- Gives a helium inlet valve its seat and guides its stem. A rocker opens the valve 72 times a minute, for 10,000 hours without oil.
- Depths run from the valve plate's top face. Pocket: 15.3 mm bore to 8.2 mm, a cone to 13.7 mm at 9.6 mm, a ledge at 14 mm, then a 12 mm supply chamber at 2 MPa.
- A 4 mm duct to the cylinder leaves the pocket's side 6.5 mm down.
- Stem: hardened, 4.96 mm, with its tip 22.5 mm above the face. It moves down up to 1.8 mm to open. A 9.5 mm soft disc on it shuts upward. The stem's own O-ring runs between 12 and 15.5 mm above the face.
- A bracket with a 10.2 mm hole lies on the plate and holds the body down against 2 MPa x 184 mm² = 370 N.
- The crankcase above is at 0.7 MPa; neither supply nor cylinder gas may leak into it.
- 600 a year.

A dry steel stem slides here 43 million times, so I use phosphor bronze. Seat, throat and guide are cut in one chucking, which keeps the seat square to the stem.

- **Two sealing diameters, 13.65 mm below and 15.25 mm above.** The lower O-ring passes the duct's mouth without touching it. Both rings have a 1.4 mm gap, which squeezes a 1.78 mm cord by 21%.
- **Waist, 10.9 mm.** Gas runs round it to the duct, so the body fits at any angle.
- **Throat, 7 mm.** It leaves 19 mm² round the stem, and two 4 mm side ports give 25 mm². Both exceed the duct's 12.6 mm². The disc overlaps the throat by 1.25 mm all round.
- **Nose, 10 mm across and 19 mm high.** It makes the guide 21 mm long, so the rocker's sideways rub hardly tilts the stem, and it surrounds the stem's O-ring. The tip stands 3.5 mm above it, and 1.7 mm at full travel.
- **Upper collar.** The bracket bears on it.

The model, in OpenSCAD:

```openscad
// Inlet valve body. z = 0 is the seat face, on the pocket's ledge; the valve plate's top face is at z = 14, and +z points up.

$fn = 96;

eps = 0.01;

SNUG = 0.05;
GAS_D = 4;
VALVE_D = 13.7;
VALVE_L = 14;
VALVE_NOSE = [10, 19];
THROAT = [7, 9.5];
THROAT_LEAD = 2.5;
GALLERY = [15.3, 8.2];
STEM_D = 5;

VALVE_LAND = 1;
RING_W = 2.4;
RING_DEPTH = 1.4;
BAND_L = RING_W + 2 * VALVE_LAND;
VALVE_WAIST = VALVE_D - 2 * RING_DEPTH;

// Height of the first n steps.
function height(steps, n) = n == 0 ? 0 : height(steps, n - 1) + steps[n - 1][1];

// An O-ring groove between two lands.
function band(bore) = [
    [bore - SNUG, VALVE_LAND],
    [bore - 2 * RING_DEPTH, RING_W],
    [bore - SNUG, VALVE_LAND]
];

// Round steps along +z, each [diameter, length].
module turned(steps) {
    rotate_extrude()
        polygon([
            [0, 0],
            for (i = [0 : len(steps) - 1], end = [0, 1])
                [steps[i][0] / 2, height(steps, i + end)],
            [0, height(steps, len(steps))]
        ]);
}

// The throat narrows to the stem's guide, which runs out through the nose.
module bore(length) {
    rotate_extrude()
        polygon([
            [0, -eps],
            [THROAT[0] / 2, -eps],
            [THROAT[0] / 2, THROAT[1]],
            [STEM_D / 2, THROAT[1] + THROAT_LEAD],
            [STEM_D / 2, length + eps],
            [0, length + eps]
        ]);
}

// The throat leads from the seat to the side ports; the stem's guide begins just above them.
module valve_body(collar) {
    steps = concat(
        band(VALVE_D),
        [[VALVE_WAIST, VALVE_L - 2 * BAND_L]],
        collar,
        [VALVE_NOSE]
    );
    difference() {
        turned(steps);
        bore(height(steps, len(steps)));
        translate([0, 0, VALVE_L / 2])
            rotate([90, 0, 0])
                cylinder(d = GAS_D, h = VALVE_D, center = true);
    }
}

valve_body(band(GALLERY[0]));
```
